Close the top of a motor housing that spins a water-jet bar at up to 1,000 rpm. Datum is the housing's top face on the shaft's axis, up positive. The housing is bored 100 and is 140 outside, with four M6 holes on a 124 circle. Your part holds the outer ring of the upper bearing (25 x 47 x 12, from -13 to -1), which must be free to slide endways. Above it goes a shaft seal 32 x 45 x 7. Motor windings reach up to -9 outside 62 mm diameter. A flinger turning with the shaft covers the seal from +10, with a skirt 56 mm inside and 62 outside that hangs to +7. A blocked nozzle loads the bearing with about 300 N sideways. Rebounding salt water and grit hit the top. 30 a year.

Bearing, seal and housing must share one axis, so the cap is turned from aluminium 6061-T6 and anodised against salt water.

A 99.94 mm spigot, 7 mm deep, centres it in the housing and stops 2 mm above the windings. A groove in it takes a 97 x 2 O-ring, squeezed to about 1.5 mm. Inside the windings a 58 mm boss reaches down to -13 round the bearing, with a 5.5 mm wall. The seat is 47.02 mm, so the outer ring can slide as the shaft warms. 300 N over 47 × 12 mm is only 0.5 MPa.

The 6 mm flange matches the housing's 140 mm and has four 6.6 mm holes. A 54 mm nose rises 3 mm above it and holds the seal flush at +9. The flinger's skirt hangs round the nose with 1 mm to spare, so water must climb to reach the seal. The top and seal seat are cut first, the spigot and bearing seat in a second set-up.

The model, in build123d:

```python
"""Rotor cap, up positive as in the brief; the housing's top face, the brief's datum, lies at z = 134."""

import math
from build123d import *

CLEAR = {3: 3.4, 4: 4.5, 5: 5.5, 6: 6.6, 8: 9, 10: 11, 12: 13, 16: 17}
BEARING = {6204: (20, 28.6, 47, 14), 22206: (30, 38, 62, 25), 6005: (25, 32, 47, 12)}  # bore, inner ring, outside, width
LEAD_IN = 0.5
SEAT_GRIP = 0.02  # here added to the outer ring's diameter as play, so that the ring can slide


def polar(length, angle, start=(0, 0)):
    return (start[0] + length * math.cos(math.radians(angle)), start[1] + length * math.sin(math.radians(angle)))


ROTOR_FLANGE_D, ROTOR_Z1, ROTOR_PCD, CAP_T, CAP_H, CAP_SPIGOT, CAP_NOSE_D = 140, 134, 124, 6, 9, 7, 54
STATOR_D = 100
TROUGH_R = 39
TROUGH_W = 18
UPPER_BEARING_Z = 121
CAP_SEAL_D = 45
RING_GROOVE_D = 96.94
RING_GROOVE_W = 2.65
BASE = (Align.CENTER, Align.CENTER, Align.MIN)


def outline(points, plane=Plane.XY):
    """A closed outline; a third number rounds that corner."""
    area = sum(a[0] * b[1] - b[0] * a[1] for a, b in zip(points, points[1:] + points[:1]))
    with BuildSketch() as sketch:
        Polygon(*[p[:2] for p in points[:: 1 if area > 0 else -1]], align=None)
        for p in points:
            if len(p) > 2 and p[2]:
                fillet(sketch.vertices().sort_by_distance((p[0], p[1], 0))[0], p[2])
    return plane * sketch.sketch


def turned(points):
    """A piece of revolution about z, from (radius, z) points."""
    with BuildPart() as part:
        revolve(outline(points, Plane.XZ), Axis.Z)
    return part.part


def circle_of(pcd, count=4, start=45):
    return [polar(pcd / 2, start + 360 * k / count) for k in range(count)]


BEARING_W = BEARING[6005][3]
FLOATING_R = (BEARING[6005][2] + SEAT_GRIP) / 2
ROTOR_SLEEVE_Z = UPPER_BEARING_Z + BEARING_W
CAP_TOP = ROTOR_Z1 + CAP_H

spigot, low, boss, seat = STATOR_D / 2 - 0.03, ROTOR_Z1 - CAP_SPIGOT, TROUGH_R - TROUGH_W / 2 - 1, ROTOR_SLEEVE_Z + 0.2
groove, flange, nose, seal, lip = RING_GROOVE_D / 2, ROTOR_FLANGE_D / 2, CAP_NOSE_D / 2, CAP_SEAL_D / 2, CAP_SEAL_D / 2 - 2
with BuildPart() as part:
    add(turned([(FLOATING_R + LEAD_IN, UPPER_BEARING_Z), (boss, UPPER_BEARING_Z), (boss, low), (spigot - LEAD_IN, low), (spigot, low + LEAD_IN), (spigot, low + 2), (groove, low + 2), (groove, low + 2 + RING_GROOVE_W),
                (spigot, low + 2 + RING_GROOVE_W), (spigot, ROTOR_Z1), (flange, ROTOR_Z1), (flange, ROTOR_Z1 + CAP_T), (nose, ROTOR_Z1 + CAP_T), (nose, CAP_TOP), (seal + LEAD_IN, CAP_TOP), (seal, CAP_TOP - LEAD_IN),
                (seal, CAP_TOP - 7), (lip, CAP_TOP - 7), (lip, seat), (FLOATING_R, seat), (FLOATING_R, UPPER_BEARING_Z + LEAD_IN)]))
    with Locations(*[(*p, ROTOR_Z1) for p in circle_of(ROTOR_PCD)]):
        Cylinder(CLEAR[6] / 2, CAP_T, align=BASE, mode=Mode.SUBTRACT)

result = part.part
```
